We need 80,000 bearing cups a year, four to each truck axle joint. A cup joins an ear of a yoke to a trunnion that rocks 40° each way.

Measured outward from the joint centre:
- Ear: 34.89 mm bore, from 47.625 to 64 mm; the cup must not turn in it.
- Clip: 1.4 mm thick, 33 mm bore, lying against the ear's inner face; it stops the cup moving outward.
- Trunnion: 23.6 mm, ending at 59 mm, then a 1 mm thrust washer with 0.03 mm of play.
- Needles: forty of 2 × 17.8 mm, level with the trunnion's end, 0.04 mm of slack.
- Seal: 4.5 mm long, from 36 mm, with a bead 1.5 mm wide that starts 1.5 mm in.
- Dust cover: at least 32.0 mm inside, reaching out to 41 mm; the cup runs within it.

The load is 40 kN, with peaks of 52 kN. The cup is pressed in from outside.

The bore is the needles' outer race, so the cup is 16MnCr5, carburized and ground. At this number, cold extrusion forms the blank, and only the nose and grooves are turned.

The race is 23.6 + 4 + 0.04 + 0.02 = 27.66 mm, measured before pressing. Outside, 34.93 mm gives a 0.04 mm press fit and a wall of 3.6 mm. In the ear, that fit closes the race by about 0.02 mm, which is why the last 0.02 mm is added: a race ground to 27.64 mm would leave the needles only about half of their 0.04 mm of slack. The floor lies at 60.03 mm, which leaves the washer its play.

The clip groove has a 33 mm floor and is 1.8 mm wide. Its wall nearest the joint centre, at 46.225 mm, presses the clip against the ear. That wall, the race and the floor are ground, because together they set the joint's play.

The nose is reduced to 31.8 mm to run inside the dust cover. A groove 0.4 mm deep in the mouth takes the seal's bead. A tapered lead-in starts the cup straight in the ear.

CAD program (FreeCAD, mm):

```python
"""Cup."""

import math

import FreeCAD as App
import Part
from FreeCAD import Vector

LOCK_UP = 95.25  # 3.75 in between the ears, as for the 1550 joint
EAR_IN = LOCK_UP / 2
TRUNNION_D = 23.6
TRUNNION_END = 59
POCKET_D = 10
NEEDLE_D = 2
NEEDLE_PLAY = 0.04  # with the cup in its ear
PRESS_CLOSING = 0.02  # the press fit in the ear closes the race by this much
WASHER_T = 1
WASHER_HOLE = 8
END_PLAY = 0.03  # a side; ear faces, clips, cup grooves, cup floors and trunnion ends are ground and the thrust washers faced, so one size of clip serves
CUP_D, CUP_MOUTH, CUP_END = 34.93, 36, 63  # 1.375 in cups, as in the 1480 and 1550 joints
CUP_EDGE_R, RECESS_D, RECESS_H, LEAD_IN = 1, 25, 0.5, 0.5
NOSE_D, NOSE_END, FLOOR_R, DIMPLE_H = 31.8, 41.5, 0.3, 0.2
GROOVE_D, GROOVE_W, GROOVE_R = 33, 1.8, (0.1, 0.4)  # corners under the clip and toward the ear
CLIP_T = 1.4
BEAD_AT, BEAD_W, BEAD_H = 1.5, 1.5, 0.4  # the seal's bead and its groove in the cup
RACE_D = TRUNNION_D + 2 * NEEDLE_D + NEEDLE_PLAY + PRESS_CLOSING  # before pressing
FLOOR_AT = TRUNNION_END + END_PLAY + WASHER_T
CLIP_AT = EAR_IN - CLIP_T
GROOVE = [(CLIP_AT, CUP_D / 2), (CLIP_AT, GROOVE_D / 2, GROOVE_R[0]), (CLIP_AT + GROOVE_W, GROOVE_D / 2, GROOVE_R[1]), (CLIP_AT + GROOVE_W, CUP_D / 2)]
DIMPLE = [(FLOOR_AT + DIMPLE_H, 0), (FLOOR_AT + DIMPLE_H, WASHER_HOLE / 2), (FLOOR_AT, POCKET_D / 2)]
RECESS = [(CUP_END, RECESS_D / 2), (CUP_END - RECESS_H, RECESS_D / 2 - 2 * RECESS_H), (CUP_END - RECESS_H, 0)]


def outline(corners):
    """A closed face through (z, x) corners; a third number rounds that corner, which must be square."""
    points = [Vector(c[1], 0, c[0]) for c in corners]
    edges = []
    last = points[-1]
    for i, corner in enumerate(corners):
        point = points[i]
        if len(corner) == 3:
            radius = corner[2]
            back = (points[i - 1] - point).normalize() * radius
            ahead = (points[(i + 1) % len(points)] - point).normalize() * radius
            middle = point + (back + ahead) * (1 - math.sqrt(0.5))
            edges.append(Part.LineSegment(last, point + back).toShape())
            edges.append(Part.Arc(point + back, middle, point + ahead).toShape())
            last = point + ahead
        else:
            edges.append(Part.LineSegment(last, point).toShape())
            last = point
    return Part.Face(Part.Wire(edges))


bead = [
    (CUP_MOUTH + BEAD_AT + BEAD_W, RACE_D / 2),
    (CUP_MOUTH + BEAD_AT + BEAD_W, RACE_D / 2 + BEAD_H),
    (CUP_MOUTH + BEAD_AT, RACE_D / 2 + BEAD_H),
    (CUP_MOUTH + BEAD_AT, RACE_D / 2),
]
inside = [*DIMPLE, (FLOOR_AT, RACE_D / 2, FLOOR_R), *bead, (CUP_MOUTH, RACE_D / 2)]
nose = [(CUP_MOUTH, NOSE_D / 2), (NOSE_END, NOSE_D / 2), (NOSE_END, CUP_D / 2 - LEAD_IN), (NOSE_END + 3 * LEAD_IN, CUP_D / 2)]
profile = outline([*inside, *nose, *GROOVE, (CUP_END, CUP_D / 2, CUP_EDGE_R), *RECESS])
cup = profile.revolve(Vector(0, 0, 0), Vector(0, 0, 1), 360)

result = cup
Part.show(result)
```
